A double-acting cylinder in a prosthetic shank pulls the heel up at push-off. This is its barrel. Distances run from its upper pivot pin towards the rod.

- Pull: at least 3.45 kN at 86 bar, with a 12 mm rod. A stumble brings 185 bar.
- The rod's pin moves between 99.9 and 121.9 mm. The rod's eye reaches 25 mm back from it.
- Piston, 16 mm long, and gland are made to suit the barrel. The gland's flange adds 2.5 mm to its end.
- Pivot: 8 mm pin, two flanged bushes, 10 mm outside, flanges 1 mm thick.
- Shank walls: 20.1 mm apart at the pin, 31 mm apart from 7 mm on, 32 mm from 37 mm on. The back is open; at the pin, the front wall is 13 mm from the pin's axis.
- Two hose elbows, M5 × 0.5 with 4 mm studs and 9 mm faces, screw in from the back; their hoses leave to the leg's inner side.
- Oil inside, rain outside. Build rate: five a year.

Pull fixes the bore. At 26 mm the rod side has 418 mm², which gives 3.59 kN at 86 bar; 25 mm would give 3.25 kN.

Length is tight. The bore's floor is at 15 mm. Piston and 24 mm of stroke end at 55 mm, and the barrel at 70.5 mm. With the gland's flange that makes 73 mm, and the eye comes back to 74.9 mm.

The barrel is turned from 42CrMo4 and honed. Its outside is painted against the rain, with the bores, the threads and the seats under flanges and elbows masked. It is 30 mm outside, and 31 mm from the rod-side port on, around the gland's M28 × 1 thread. The pressurised wall is 2 mm at its thinnest, and most stressed where the bore widens at the rod-side port: 18.5 × 13.5 / 2 = 125 MPa in a stumble. That widening keeps the piston's seal off the port's edge.

The foot is milled to 18 mm, so that with two flanges it fills the 20.1 mm gap. Milled pads give the M5 ports at least 4.7 mm of wall.

The model, in FreeCAD:

```python
"""Ankle barrel. The pivot pin lies along y through the origin; z runs towards the rod, which is down in the leg, and -x is the back."""

import FreeCAD as App
import Part
from FreeCAD import Vector
import math

X, Y, Z = Vector(1, 0, 0), Vector(0, 1, 0), Vector(0, 0, 1)
SIDES = (-1, 1)
BUSH_OUTSIDE = 10  # flanged composite bushes
BUSH_WALL = 1
FOOT_WIDTH = 18  # of a barrel, across its bushes' seats

# The ankle's ram
BORE = 26
OUTSIDE = 30
THREAD = 28
FLOOR = 15
STROKE = 24
END = 70.5
FLATS = 12
FOOT = 12.5

BARREL_END = -9
MOUTH_WALL = 1.5
PISTON_LENGTH = 16
GLAND_THREAD_LENGTH = 8.5
THREAD_RELIEF = 2
PORT_WALL = 5.2
PORT_PAD = 9
PORT_THREAD = 5
PORT_OFFSET = 3
PORT_RELIEF = 0.5

chamber_end = FLOOR + PISTON_LENGTH + STROKE
ports = [FLOOR + PORT_OFFSET, chamber_end - PORT_OFFSET]
port_seat = BORE / 2 + PORT_WALL
mouth_radius = THREAD / 2 + MOUTH_WALL


def polygon(points):
    """The face inside a closed row of points."""
    return Part.Face(Part.makePolygon(points + points[:1]))


def turned(path):
    """The solid of a path of (radius, z), turned about z."""
    return polygon([Vector(r, 0, z) for r, z in path]).revolve(Vector(), Z, 360)


def bush_seat():
    """The seat of two flanged bushes, chamfered at both ends for the bend under their flanges."""
    r, end = BUSH_OUTSIDE / 2, FOOT_WIDTH / 2
    path = [(0, -end), (r + BUSH_WALL, -end), (r, -end + BUSH_WALL), (r, end - BUSH_WALL), (r + BUSH_WALL, end), (0, end)]
    return polygon([Vector(x, y, 0) for x, y in path]).revolve(Vector(), Y, 360)


def barrel_outside():
    """The foot is round, and the barrel steps out from it. From the rod-side port on it is thicker, round the gland's thread."""
    r, mouth, swell = OUTSIDE / 2, mouth_radius, ports[1] - PORT_PAD / 2
    start = Vector(math.sqrt(FOOT ** 2 - BARREL_END ** 2), 0, BARREL_END)
    middle = math.asin(BARREL_END / FOOT) / 2
    arc = Part.Arc(start, Vector(FOOT * math.cos(middle), 0, FOOT * math.sin(middle)), Vector(FOOT, 0, 0))
    path = [
        (FOOT, 0), (FOOT, FLATS), (r - 0.5, FLATS), (r, FLATS + 0.5),
        (r, swell), (mouth, swell), (mouth, END - 0.3), (mouth - 0.3, END),
        (0, END), (0, BARREL_END),
    ]
    lines = Part.makePolygon([Vector(x, 0, z) for x, z in path] + [start])
    return Part.Face(Part.Wire([arc.toShape()] + lines.Edges)).revolve(Vector(), Z, 360)


def barrel_mouth():
    """The recess for the gland, from the barrel's end inward, with a lead-in for the seals."""
    deep = END - GLAND_THREAD_LENGTH - 1.5
    relief = THREAD / 2 + 0.2
    return [
        (THREAD / 2, END), (THREAD / 2, deep + THREAD_RELIEF), (relief, deep + THREAD_RELIEF), (relief, deep),
        (BORE / 2 + 0.5, deep), (BORE / 2, deep - 1.5),
    ]


def port_relief():
    """The bore widens at the rod-side port, so that the piston's seal clears the port's edge as it goes in."""
    z, r = ports[1], BORE / 2
    return [(r, z + 4), (r + PORT_RELIEF, z + 2.7), (r + PORT_RELIEF, z - 2.7), (r, z - 4)]


def port_pad(z, r):
    """A pad gives each port's thread its length; its flanks run into the barrel at a tangent."""
    half = PORT_PAD / 2
    angle = math.atan2(half, -port_seat) - math.acos(r / math.hypot(port_seat, half))
    x, y = r * math.cos(angle), r * math.sin(angle)
    outline = [(-port_seat, half), (-port_seat, -half), (x, -y), (x, y)]
    return polygon([Vector(px, py, z - half) for px, py in outline]).extrude(Z * PORT_PAD)


part = barrel_outside()
for z, r in zip(ports, (OUTSIDE / 2, mouth_radius)):
    part = part.fuse(port_pad(z, r)).removeSplitter()

part = part.cut(turned([(0, END), *barrel_mouth(), *port_relief(), (BORE / 2, FLOOR), (0, FLOOR)]))

for s in SIDES:
    y = FOOT_WIDTH / 2 if s > 0 else -FOOT_WIDTH / 2 - OUTSIDE
    part = part.cut(Part.makeBox(2 * OUTSIDE, OUTSIDE, OUTSIDE + FLATS, Vector(-OUTSIDE, y, -OUTSIDE)))

part = part.cut(bush_seat())
for z in ports:
    part = part.cut(Part.makeCylinder(PORT_THREAD / 2, PORT_WALL + 0.5, Vector(-port_seat, 0, z), X))

result = part.removeSplitter()
Part.show(result)
```
